Background: a telescopic boom runs on two rollers at the mouth of its housing. A 30 mm axle crosses the housing and is held in both side walls. This part holds it on the inner side of each roller.

What it must do:

- Carry 10.6 kN downward from the axle, whose centre is 47 mm above the housing's floor.
- Leave the roller free; its inner face is 119 mm from the boom's centreline.
- Stay below the boom's track, 87 mm above the floor.
- Stand on the 5 mm floor. Two frame plates, 6 mm thick, lie under it, their middles 59 mm ahead of and 57 mm behind the axle. The housing ends 65 mm ahead of the axle.
- Go in after the boom, whose tail rollers need the space first. The floor has 9 mm holes for M8 × 20 bolts, 35 mm ahead of and behind the axle and 108.75 mm from the boom's centreline.

Needed: 120 a year.

A floor of 5 mm can't take 10.6 kN in its middle, so the block has to reach the frame plates below. Its foot is 126 mm long and covers both of them.

It is laser-cut from 20 mm S355. On a 30 mm axle that gives a bearing pressure of 10,600 / (20 × 30) = 18 MPa. The 30.25 mm bore lets the axle slide in by hand. It is laser-cut to 28 mm and then bored to size, because a laser's cut through 20 mm plate can be out by more than the 0.25 mm of play. From the foot the sides slope up to a rounded top 82 mm high, 5 mm under the track.

Because the boom must pass first, the block is bolted and not welded. Two M8 threads in its foot, 18 mm deep, take the bolts from below. The load presses the block onto the floor, so the bolts only keep it in place.

CAD program (build123d, mm):

```python
"""Axle block. With the housing's wall it holds the mouth axle on both sides of a roller. It is bolted in after the tail rollers have passed.
Heights count from the ground: the floor's top, on which the block stands, is at z = 905. The axle's centre is at y = 0."""

from build123d import *

HOUSING_WALL = 5
FLOOR_Z = 900
AXLE_D = 30
BLOCK_T, BLOCK_HALF, BLOCK_BOLT = 20, 63, 35  # the foot stands over both frame plates
MOUTH_ROLLER = (-475, 952)
PITCH = {4: 0.7, 5: 0.8, 6: 1, 8: 1.25, 10: 1.5, 12: 1.75, 14: 2, 16: 2, 20: 2.5, 24: 3}
SIDE = Plane.YZ
CUT = Mode.SUBTRACT


def polygon(corners):
    """A face through corners (u, v) or (u, v, radius)."""
    face = Face(Wire.make_polygon([c[:2] for c in corners]))
    for u, v, radius in (c for c in corners if len(c) == 3 and c[2]):
        face = face.fillet_2d(radius, [face.vertices().sort_by_distance((u, v, 0))[0]])
    return face


def outline(*corners, mode=Mode.ADD):
    add(polygon(corners), mode=mode)


def symmetric(*corners):
    """The corners of one side, and back down the other."""
    return [*corners, *[(-c[0], *c[1:]) for c in reversed(corners)]]


def holes(d, *centres):
    with Locations(*centres):
        Circle(d / 2, mode=CUT)


def rod(d, start, end, mode=Mode.ADD):
    way = Vector(end) - Vector(start)
    add(Solid.make_cylinder(d / 2, way.length, Plane(start, z_dir=way)), mode=mode)


def drilled(d, mouth, way, depth):
    """A blind hole with the drill's point."""
    floor = Vector(mouth) + Vector(way).normalized() * depth
    rod(d, mouth, floor, CUT)
    add(Solid.make_cone(d / 2, 0, 0.3 * d, Plane(floor, z_dir=way)), mode=CUT)


def tapped(d, mouth, way, depth):
    """A blind thread, drilled three pitches deeper."""
    rod(d, mouth, Vector(mouth) + Vector(way) * depth, CUT)
    drilled(d - PITCH[d], mouth, way, depth + 3 * PITCH[d])


UP = (0, 0, 1)

floor, z = FLOOR_Z + HOUSING_WALL, MOUTH_ROLLER[1]
with BuildPart() as part:
    with BuildSketch(SIDE):
        outline(*symmetric((BLOCK_HALF, floor), (BLOCK_HALF, floor + 16, 8), (28, z + 35, 20)))
        holes(AXLE_D + 0.25, (0, z))
    extrude(amount=BLOCK_T / 2, both=True)
    for y in (-BLOCK_BOLT, BLOCK_BOLT):
        tapped(8, (0, y, floor), UP, 18)

result = part.part
```
